This piece carries the power receptacle on the side of a servo motor and covers the leads that rise out of the housing. Take the housing's flat as z = 0 and the receptacle's axis as the origin, x to the motor's rear.

The housing has M3 threads at x = ±13, y = ±22 and at x = 42, y = 0. Its lead slot, 11 × 19, is centred at x = 31. A gasket lies in a recess 38 square, with a tail 23.5 wide that ends at x = 39.5.

The receptacle has a 38 mm square flange with four M3 on a 29.4 square. Its back is 28.5 in diameter, and its solder cups end 12 below the flange. Six leads of up to 2 mm need slack inside, so that the cups can be drawn out 20 mm past the top. An earth terminal at x = 6, y = -11 stands 3.3 high.

The top may be up to 38 above the flat. The joint must be IP65. We need 20,000 a year.

A hollow box with a low tunnel is a simple two-part die: everything inside draws downwards and everything outside upwards. So it is die-cast A380, faced top and bottom, then drilled and tapped.

- The top stands 24 above the flat. With a 0.8 mm gasket under the flange the cups end 12.8 above the flat, which leaves height for the leads to cross in layers.
- The room is 32 mm square at its mouth, with walls of about 4 mm at the ends and 5 mm at the sides. Corner bosses take the receptacle's threads, 6 deep.
- A 29.4 mm opening in the roof passes the receptacle's back.
- The tail covers the slot with a duct 18.6 wide and 10 high. It ends at x = 36.5, so a rim stays on the gasket.
- A 43 × 54 foot, 3.3 thick, takes four screws. Flutes in the walls clear their heads and the driver.
- The fifth screw holds the tail down beyond the gasket's end.

CAD program (CadQuery, mm):

```python
"""Pedestal."""

import math
import cadquery as cq

STOCK = 0.5  # left on cast faces that are machined
PITCH = {2.5: 0.45, 3: 0.5, 4: 0.7, 5: 0.8, 6: 1}
TAP_DRILL = {2.5: 2.05, 3: 2.5, 4: 3.3, 5: 4.2, 6: 5}
CLEARANCE = {2.5: 2.7, 3: 3.4, 4: 4.5, 5: 5.5, 6: 6.6}
DRILL_POINT = 140
CORE_DRAFT = 3
SHELL_HOLES = 29.4
SHELL_THREAD = 6
SHELL_OPENING = 29.4
PEDESTAL_H, PEDESTAL_L, PEDESTAL_W, PEDESTAL_R, PEDESTAL_DRAFT = 24, 39, 42, 3, 1.5
FOOT_L, FOOT_W, FOOT_T, FOOT_R, FOOT_SCREWS, FOOT_FLUTE_D = 43, 54, 3.3, 2.5, (26, 44), 7
GUSSET_L, GUSSET_W, GUSSET_H = 10, 48, 5.5
TAIL_END, TAIL_W, TAIL_H, TAIL_SLOPE, HUMP_END, HUMP_H = 51, 25, 9, 4.5, 42, 13
TAIL_SCREW_X = 42
TAIL_SCREW_SEAT = 8.3
ROOM_W, ROOM_BOSS_D, ROOM_ROOF, DUCT_W, DUCT_END, DUCT_H = 32, 8, 3, 18.6, 36.5, 10


def slope(degrees):
    return math.tan(math.radians(degrees))


def corners(x, y):
    return [(x / 2, y / 2), (-x / 2, y / 2), (-x / 2, -y / 2), (x / 2, -y / 2)]


def rounded(length, width, radius):
    return cq.Sketch().rect(length, width).vertices().fillet(radius)


def drilled_depth(size, thread):
    return thread + 2 * PITCH[size]


def tapped_hole(size, thread):
    """The room of a blind tapped hole that goes down from z = 0."""
    r, deep = TAP_DRILL[size] / 2, drilled_depth(size, thread)
    return (
        cq.Workplane("XZ")
        .polyline([(0, 0), (size / 2, 0), (size / 2, -thread), (r, -thread), (r, -deep), (0, -deep - r / slope(DRILL_POINT / 2))])
        .close()
        .revolve(360, (0, 0, 0), (0, 1, 0))
    )


def cones(points, radius, top_radius, height):
    """Upright cones that stand on the points."""
    return cq.Workplane("XY").pushPoints(points).eachpoint(cq.Solid.makeCone(radius, top_radius, height))


SHELL_SCREWS = corners(SHELL_HOLES, SHELL_HOLES)
FOOT_HOLES = corners(*FOOT_SCREWS)


def tail_block(end, height, bevel):
    return (
        cq.Workplane("XZ", origin=(0, TAIL_W, 0))
        .polyline([(0, -STOCK), (end, -STOCK), (end - 0.3, height - bevel), (end - 0.3 - bevel, height), (0, height)])
        .close()
        .extrude(2 * TAIL_W)
        .edges("|Y")
        .edges(">>X[-2] or >>X[-3]")
        .fillet(2)
    )


def pedestal_casting():
    parting = cq.Workplane("XY", origin=(0, 0, -STOCK))
    tall, lean = PEDESTAL_H + 2 * STOCK, slope(CORE_DRAFT)
    roof = PEDESTAL_H - ROOM_ROOF

    tail_plan = parting.placeSketch(rounded(2 * TAIL_END, TAIL_W, PEDESTAL_R)).extrude(tall, taper=CORE_DRAFT)
    body = parting.placeSketch(rounded(PEDESTAL_L + 1, PEDESTAL_W, PEDESTAL_R)).extrude(tall, taper=PEDESTAL_DRAFT)
    foot = parting.placeSketch(rounded(FOOT_L, FOOT_W, FOOT_R)).extrude(FOOT_T + STOCK, taper=CORE_DRAFT)

    # a gusset on each side, between the foot's screws
    gusset = (
        cq.Workplane("XY", origin=(0, 0, FOOT_T))
        .placeSketch(
            rounded(GUSSET_L, GUSSET_W, 1),
            rounded(GUSSET_L - 2 * lean * GUSSET_H, PEDESTAL_W - 1, 1).moved(cq.Location((0, 0, GUSSET_H))),
        )
        .loft(ruled=True)
    )

    room = parting.rect(ROOM_W, ROOM_W).extrude(roof + STOCK, taper=CORE_DRAFT)
    boss_r = ROOM_BOSS_D / 2 - 0.5
    bosses = cones([(x, y, -STOCK) for x, y in SHELL_SCREWS], boss_r, boss_r + lean * (roof + STOCK), roof + STOCK)
    flutes = cones(
        [(x, y, FOOT_T) for x, y in FOOT_HOLES] + [(TAIL_SCREW_X, 0, TAIL_SCREW_SEAT)],
        FOOT_FLUTE_D / 2,
        FOOT_FLUTE_D / 2 + slope(PEDESTAL_DRAFT) * tall,
        tall,
    )

    # the duct's core is drafted from its mouth, and rounded at its floor
    duct = (
        cq.Workplane("XY", origin=(DUCT_END / 2, 0, -STOCK))
        .placeSketch(cq.Sketch().rect(DUCT_END, DUCT_W).vertices(">X").fillet(2))
        .extrude(DUCT_H + STOCK, taper=CORE_DRAFT)
        .faces(">Z")
        .edges()
        .fillet(0.8)
    )
    opening = cones([(0, 0, roof)], SHELL_OPENING / 2, SHELL_OPENING / 2 + 0.3, ROOM_ROOF + STOCK)

    # where the tail meets the body, and where both meet the foot
    tail_joint = cq.selectors.BoxSelector((19, -TAIL_W / 2 - 0.5, 0), (20.5, TAIL_W / 2 + 0.5, HUMP_H + 1))
    foot_joint = cq.selectors.BoxSelector((-21.2, -22, FOOT_T - 0.1), (21.2, 22, FOOT_T + 0.1))

    return (
        tail_block(TAIL_END, TAIL_H, TAIL_SLOPE)
        .union(tail_block(HUMP_END, HUMP_H, HUMP_H - TAIL_H + 1))
        .intersect(tail_plan)
        .union(body)
        .edges(tail_joint)
        .fillet(1)
        .union(foot)
        .edges(foot_joint)
        .fillet(0.8)
        .union(gusset)
        .cut(room)
        .union(bosses)
        .cut(flutes)
        .cut(duct)
        .cut(opening)
    )


machined = cq.Workplane("XY").box(3 * TAIL_END, 2 * FOOT_W, PEDESTAL_H, centered=(True, True, False))
screw_holes = (
    cq.Workplane("XY", origin=(0, 0, -1))
    .pushPoints(FOOT_HOLES + [(TAIL_SCREW_X, 0)])
    .circle(CLEARANCE[3] / 2)
    .extrude(PEDESTAL_H + 2)
)
shell_threads = (
    cq.Workplane("XY")
    .pushPoints([(x, y, PEDESTAL_H) for x, y in SHELL_SCREWS])
    .eachpoint(tapped_hole(3, SHELL_THREAD).val())
)

result = pedestal_casting().intersect(machined).cut(screw_holes).cut(shell_threads)
```
